A removable bumper for one rotor pod of a quadcopter. Datum: rotor axis; u outward along the arm, v across, z up from the slot's floor.

- Propeller: 143 mm across, sweeping above z 24. A flat upright wall coming from any direction up to 56° either side of u must touch the guard first.
- Pod: 29 mm round, with a slot 19.2 wide and 3 high.
- Inside: floor at z 0, ribs at z 3, guides 13.3 apart from u -3.5 to 10.2. The guide on the +v side has a step, 0.85 wide and 0.7 high, that refuses a guard turned over.
- A bearing tube, 6.5 round with a 0.5 root fillet, stands on the axis.
- To hold it: an edge at u 12.4, top at z 0, with a window before it, 6.4 wide, from u 4.4.
- Pushed in and pulled off by hand, at roughly 8 N.
- It takes repeated bumps. 800,000 a year.

PP survives being bent again and again, both in the rim and in the catch, and it moulds in one shot.

The rim is a bow on two spokes. It reaches u 92.5 straight ahead and ends at (72, ±73). A wall square to the arm meets it about 22 mm before the blade tips, and one from 56° aside about 30 mm before. It stays below the blades, so a guard bent inward passes under them. The rim is only 1.9 mm wide and 2.6 mm thick, to save weight; the spokes taper from 4.2 to 2.5 mm, since they bend most at the pod.

The tab is 13 mm wide and 2.8 mm thick, which leaves 0.2 mm under the ribs. It forks round the bearing tube and so gains length against tilting. A notch along one lower edge clears the step.

A tongue 1.3 mm thick, cut free in the tab, carries a 0.5 mm barb that drops behind the edge. Both flanks of the barb slope, so a pull frees it. The force is to be tested.

CAD program (CadQuery, mm):

```python
"""Guard. Drawn about the rotor axis, with x along u and y along v; the slot's floor, z 0 of the datum, is at z 27 here."""

from math import atan2, cos, hypot, pi, radians, sin
import cadquery as cq

SEAM = 27  # the slot's floor
WALL = 1
FILLET = WALL / 2
PLAY = 0.2
TONGUE_SLOT = 1
POD_R = 14.5
GUARD_SLOT_HALF, GUARD_T = 9.6, 2.8
TAB_HALF = 6.5
TAB_END = -3.5
GUIDE_END = 10.2
TAB_KEY = 0.9
CATCH_ROOT = 4.4
CATCH_TIP = 12.4
CATCH_W = 4.4
CATCH_T = 1.3
CATCH_BARB = 0.5
TUBE_R = 3.25
RIM = [(0, 92.5, 9), (12, 90.6, 7.2), (28, 84.6, 2.8), (47, 77.6, 1), (60, 74.4, 4.8), (73, 72, 14.5)]
SPOKE_AT = RIM[3]
RIM_W, SPOKE_ROOT_W, SPOKE_TIP_W, SPOKE_T, GUARD_BLEND = 1.9, 4.2, 2.5, 2.6, 2.5
GUARD_BAND_R, SPOKE_SAG = 15.6, 3


def block(x0, x1, y0, y1, z0, z1):
    """A rib or pocket with these sides."""
    return cq.Workplane("XY", origin=(x0, y0, z0)).box(x1 - x0, y1 - y0, z1 - z0, centered=False)


def rim_at(v):
    """u and height of the guard's rim at v, on a smooth curve through its rows."""
    rows = [(-RIM[1][0], *RIM[1][1:]), *RIM]
    v = min(abs(v), RIM[-1][0] + 4)
    k = max(i for i in range(1, len(rows) - 1) if rows[i][0] <= v)
    rate = lambda i, n: (rows[min(i + 1, len(rows) - 1)][n] - rows[i - 1][n]) / (rows[min(i + 1, len(rows) - 1)][0] - rows[i - 1][0])
    step = rows[k + 1][0] - rows[k][0]
    t = (v - rows[k][0]) / step
    return [(1 + 2 * t) * (1 - t) ** 2 * rows[k][n] + t * t * (3 - 2 * t) * rows[k + 1][n] + step * t * (1 - t) * ((1 - t) * rate(k, n) - t * rate(k + 1, n)) for n in (1, 2)]


def guard_sweep():
    """The face that the guard's underside follows: level at the pod, sagging along the spokes, then curving up to the wave of the rim."""
    def height(u, v):
        reach, rise = rim_at(v)
        out = max(u - 22, 0) / (reach - 22)
        sag = SPOKE_SAG * sin(pi * min(out, 1) ** 1.3) ** 2
        return SEAM + (GUARD_T - SPOKE_T) / 2 - sag + rise * (out ** 2.5 if out < 1 else 1 + 0.5 * (1 - 1 / (1 + 5 * (out - 1))))
    return cq.Face.makeSplineApprox([[cq.Vector(u, v, height(u, v)) for v in range(-90, 91, 5)] for u in range(-10, 111, 5)], tol=0.02)


v, u, _ = SPOKE_AT
middle = cq.Edge.makeSpline([cq.Vector(u, -v, 0) for v, u, _ in RIM[:0:-1]] + [cq.Vector(u, v, 0) for v, u, _ in RIM])


def beside(t, turn):
    """The point half a rim's width from the rim's middle line, at this turn from its direction."""
    along = middle.tangentAt(t)
    angle = atan2(along.y, along.x) + radians(turn)
    return middle.positionAt(t) + cq.Vector(cos(angle), sin(angle), 0) * (RIM_W / 2)


inner, outer = (
    cq.Edge.makeSpline([beside(k / 20, turn) for k in range(21)], parameters=[k / 20 for k in range(21)])
    for turn in (90, -90)
)


def blend(side, edge):
    """The blend of a spoke's edge into the rim: its parameter on the rim, its middle, its foot on the spoke, and the spoke's root corner."""
    along = cq.Vector(u, side * v, 0).normalized()
    across = cq.Vector(-along.y, along.x, 0) * edge
    root = along * (POD_R + PLAY) + across * (SPOKE_ROOT_W / 2)
    tip = along * hypot(u, v) + across * (SPOKE_TIP_W / 2)
    run = (tip - root).normalized()
    away = cq.Vector(-run.y, run.x, 0) * edge

    low, high = (0.5, 0.95) if side > 0 else (0.05, 0.5)
    for _ in range(50):
        t = (low + high) / 2
        tangent = inner.tangentAt(t, mode="parameter")
        inward = cq.Vector(-tangent.y, tangent.x, 0)
        centre = inner.positionAt(t, mode="parameter") + inward * GUARD_BLEND
        if edge * ((centre - root).dot(away) - GUARD_BLEND) < 0:
            low = t
        else:
            high = t
    return t, centre - (inward + away).normalized() * GUARD_BLEND, centre - away * GUARD_BLEND, root


blends = [blend(side, edge) for side in (-1, 1) for edge in (-1, 1)]
stops = [0, *(t for t, *_ in blends), 1]
pieces = [inner.trim(stops[i], stops[i + 1]) for i in (0, 2, 4)]

edges = [pieces[0]]
for i in (0, 1):
    _, middle_0, foot_0, root_0 = blends[2 * i]
    _, middle_1, foot_1, root_1 = blends[2 * i + 1]
    edges += [
        cq.Edge.makeThreePointArc(pieces[i].endPoint(), middle_0, foot_0),
        cq.Edge.makeLine(foot_0, root_0),
        cq.Edge.makeLine(root_0, root_1),
        cq.Edge.makeLine(root_1, foot_1),
        cq.Edge.makeThreePointArc(foot_1, middle_1, pieces[i + 1].startPoint()),
        pieces[i + 1],
    ]
edges += [
    cq.Edge.makeThreePointArc(inner.endPoint(), beside(1, 0), outer.endPoint()),
    outer,
    cq.Edge.makeThreePointArc(outer.startPoint(), beside(0, 180), inner.startPoint()),
]
outline = cq.Wire.assembleEdges(edges)

guard = (
    cq.Workplane("XY")
    .add(outline)
    .toPending()
    .extrude(60)
    .intersect(cq.Workplane(obj=cq.Solid.extrudeLinear(guard_sweep(), cq.Vector(0, 0, SPOKE_T))))
)

# the band that fills the pod's slot
floor = cq.Workplane("XY", origin=(0, 0, SEAM))
prong = [(TAB_END, TAB_HALF - 0.7), (TAB_END + 1.5, TAB_HALF), (POD_R - 0.6, TAB_HALF)]
tab = floor.polyline([(x, -y) for x, y in prong] + prong[::-1]).close().extrude(GUARD_T)
# the tab forks round the bearing tube
fork = floor.center(-TUBE_R, 0).slot2D(2 * TUBE_R + 2 * (TUBE_R + PLAY), 2 * (TUBE_R + PLAY)).extrude(GUARD_T)
band = (
    cq.Workplane("XY", origin=(0, 0, SEAM))
    .circle(GUARD_BAND_R)
    .circle(POD_R - WALL)
    .extrude(GUARD_T)
    .intersect(block(0, GUARD_BAND_R, PLAY - GUARD_SLOT_HALF, GUARD_SLOT_HALF - PLAY, SEAM, SEAM + GUARD_T))
    .union(tab)
    .cut(fork)
)
guard = guard.union(band)

# leads the prongs in under the ribs
lead = (
    cq.Workplane("XZ", origin=(TAB_END, 0, SEAM + GUARD_T))
    .polyline([(0, 0), (0, -0.5), (1, 0)])
    .close()
    .extrude(TAB_HALF, both=True)
)
guard = guard.cut(lead)
guard = guard.cut(block(TAB_END, GUIDE_END + 0.5, TAB_HALF - TAB_KEY, TAB_HALF, SEAM, SEAM + TAB_KEY))  # room for the guide's step

# room for the fillet at the tube's root
root = (
    cq.Workplane("XY", origin=(-TUBE_R, 0, SEAM))
    .slot2D(2 * TUBE_R + 2 * (TUBE_R + FILLET), 2 * (TUBE_R + FILLET))
    .extrude(FILLET, taper=45)
)
guard = guard.cut(root)

catch_window = block(CATCH_ROOT, CATCH_TIP + TONGUE_SLOT, -CATCH_W / 2 - TONGUE_SLOT, CATCH_W / 2 + TONGUE_SLOT, SEAM, SEAM + GUARD_T + 1)
catch = (
    cq.Workplane("XZ", origin=(0, 0, SEAM))
    .polyline([(CATCH_ROOT, 0), (CATCH_TIP - 1.3, 0), (CATCH_TIP - 0.65, -CATCH_BARB), (CATCH_TIP - 0.35, -CATCH_BARB), (CATCH_TIP, 0), (CATCH_TIP, CATCH_T), (CATCH_ROOT, CATCH_T)])
    .close()
    .extrude(CATCH_W / 2, both=True)
)
guard = guard.cut(catch_window).union(catch)

result = guard
```
